- Hides the underside of a folding arm's hinge on a small drone, flush with the body.
- It closes an upright well with round ends, 16.2 × 7.2 mm. Datum: the well's middle, level with the body's outer face; y along the well, z into the body.
- The hinge's steel flange lies 2.8 mm above the datum at the middle. It is square to the hinge's axis, which leans 6° from z, toward a direction 31° from x to y.
- An M1.6 thread opens in the flange on that axis.
- Two screw heads, 3.2 mm across and 1.4 mm high, hang under the flange at y ±5.2.
- No working load; it must not rattle at 105 to 130 Hz.
- 20,000 a year.

The well is upright but the thread leans by 6°, so the cover has to join the two directions. A flat plate of 16 × 7 mm fits the well with 0.1 mm all round. It is 0.8 mm thick, which leaves 0.25 mm under the lower of the two screw heads. A 1 mm plate would leave only 0.05 mm. Moulding tolerance can use that up, and the boss would then not bear flat.

From its middle rises a 6 mm boss whose top is cut at 6°, so it bears flat on the flange. Inside, the seat of the M1.6 screw has the same slope, 1.2 mm below the flange. The head then pulls squarely and sits below the outer face, in a 3.7 mm well. The hole is 2 mm wide. With the boss clamped against steel, the plate can't rattle as long as the screw stays tight. Vibration and creep of the plastic would let it work loose, so its thread needs a nylon patch; liquid threadlocker can crack PC-ABS. The model below doesn't include the nylon patch.

I mould it in PC-ABS. Boss and well stand upright with 1° of draft, so a plain two-part mould makes the sloping faces without a slide.

The part in build123d (millimetres):

```python
"""Right hinge cover."""

import math
from functools import cache
from build123d import *

HINGE_Y = 50.5
FRONT_HINGE = (30.7, HINGE_Y, 55.3)  # where the axis meets the ledge under the arm
FRONT_SWEEP, FRONT_DROOP = 23.1, 6  # the arm points ahead of crosswise; hinge and rotor lean outward with it
CLEAR = 2
HEAD_ROOM = 3.7
NOSE_FLOOR_Z = 48.3
WELL = (16.2, 7.2)
LEDGE = 3.6
FLANGE_TURN = -8
Z = Vector(0, 0, 1)


def tan(degrees):
    return math.tan(math.radians(degrees))


def oblong(x0, x1, y0, y1, r=0):
    return [(x0, y0, r), (x1, y0, r), (x1, y1, r), (x0, y1, r)]


def outline(corners, inset=0.0, z=0.0):
    """A closed wire through corners (x, y, radius), drawn in by inset."""
    spots = [Vector(p[0], p[1], z) for p in corners]
    turn = math.copysign(1, sum(a.X * b.Y - a.Y * b.X for a, b in zip(spots, spots[1:] + spots[:1])))
    bends = []
    for k, p in enumerate(spots):
        a, b = (spots[k - 1] - p).normalized(), (spots[(k + 1) % len(spots)] - p).normalized()
        half, convex = math.acos(a.dot(b)) / 2, math.copysign(1, b.cross(a).Z * turn)
        middle = (a + b).normalized()
        p, r = p + middle * (convex * inset / math.sin(half)), corners[k][2] if len(corners[k]) > 2 else 0
        r = max(r - convex * inset, 0.15) if r else 0
        bends.append((p + a * (r / math.tan(half)), p + middle * (r / math.sin(half) - r), p + b * (r / math.tan(half))))
    edges = []
    for bend, following in zip(bends, bends[1:] + bends[:1]):
        if (bend[0] - bend[2]).length > 1e-6:
            edges.append(Edge.make_three_point_arc(*bend))
        if (bend[2] - following[0]).length > 1e-6:
            edges.append(Edge.make_line(bend[2], following[0]))
    return Wire(edges)


def prism(corners, z0, z1, draft=0.0, inset=0.0, on=Plane.XY):
    """An outline at z0, carried to z1; it narrows on the way by draft (degrees)."""
    if not draft:
        return on.location * Solid.extrude(Face(outline(corners, inset, z0)), (0, 0, z1 - z0))
    return on.location * Solid.make_loft([outline(corners, inset, z0), outline(corners, inset + abs(z1 - z0) * tan(draft), z1)], True)


def block(x0, x1, y0, y1, z0, z1, r=0, draft=0.0):
    return prism(oblong(x0, x1, y0, y1, r), z0, z1, draft)


def peg(at, way, d, length, draft=0.0):
    """A boss, or the room of a hole: d across at its start, narrowing by draft."""
    start = Plane(Vector(at), z_dir=Vector(way))
    return Solid.make_cone(d / 2, d / 2 - length * tan(draft), length, start) if draft else Solid.make_cylinder(d / 2, length, start)


def cut(*shapes):
    add(list(shapes), mode=Mode.SUBTRACT)


FRONT_ARM = Pos(FRONT_HINGE) * Rot(Z=FRONT_SWEEP) * Rot(Y=FRONT_DROOP)  # x along the arm, z along hinge and rotor
FRONT_AXIS = FRONT_ARM * Rot(Z=-FRONT_SWEEP)
FRONT_FLANGE = FRONT_AXIS * Pos(0, 0, -LEDGE) * Rot(Z=FLANGE_TURN)
HINGE_WELL = Pos(*(FRONT_AXIS * Pos(0, 0, -LEDGE - 1.4)).position) * Rot(Z=FLANGE_TURN)  # upright, under the flange
WELL_FLOOR = NOSE_FLOOR_Z - HINGE_WELL.position.Z
FLANGE_THICK, COVER_BOSS = 0.6, 1.2
COVER_THICK = 0.8  # the plate clears the lower of the flange's screw heads by 0.25
COVER_PLACE, COVER_SCREW = HINGE_WELL * Pos(0, 0, WELL_FLOOR), FRONT_FLANGE * Pos(0, 0, -FLANGE_THICK - COVER_BOSS)
COVER_SEAT = COVER_PLACE.inverse() * COVER_SCREW  # in the cover: the seat of its screw, which leans with the hinge


@cache
def make_right_hinge_cover():
    x, y, _ = COVER_SEAT.position
    with BuildPart() as cover:
        with BuildSketch():
            SlotOverall(WELL[0] - 0.2, WELL[1] - 0.2, rotation=90)
        extrude(amount=COVER_THICK)
        add(peg((x, y, COVER_THICK), Z, 6, 3, 1) - COVER_SEAT * block(-5, 5, -5, 5, COVER_BOSS, 5))
        cut(peg((x, y, 0), Z, HEAD_ROOM, 3, 1) - COVER_SEAT * block(-5, 5, -5, 5, 0, 5))
        cut(peg((x, y, 0), Z, CLEAR, 5))
    return cover.part


result = make_right_hinge_cover()
```
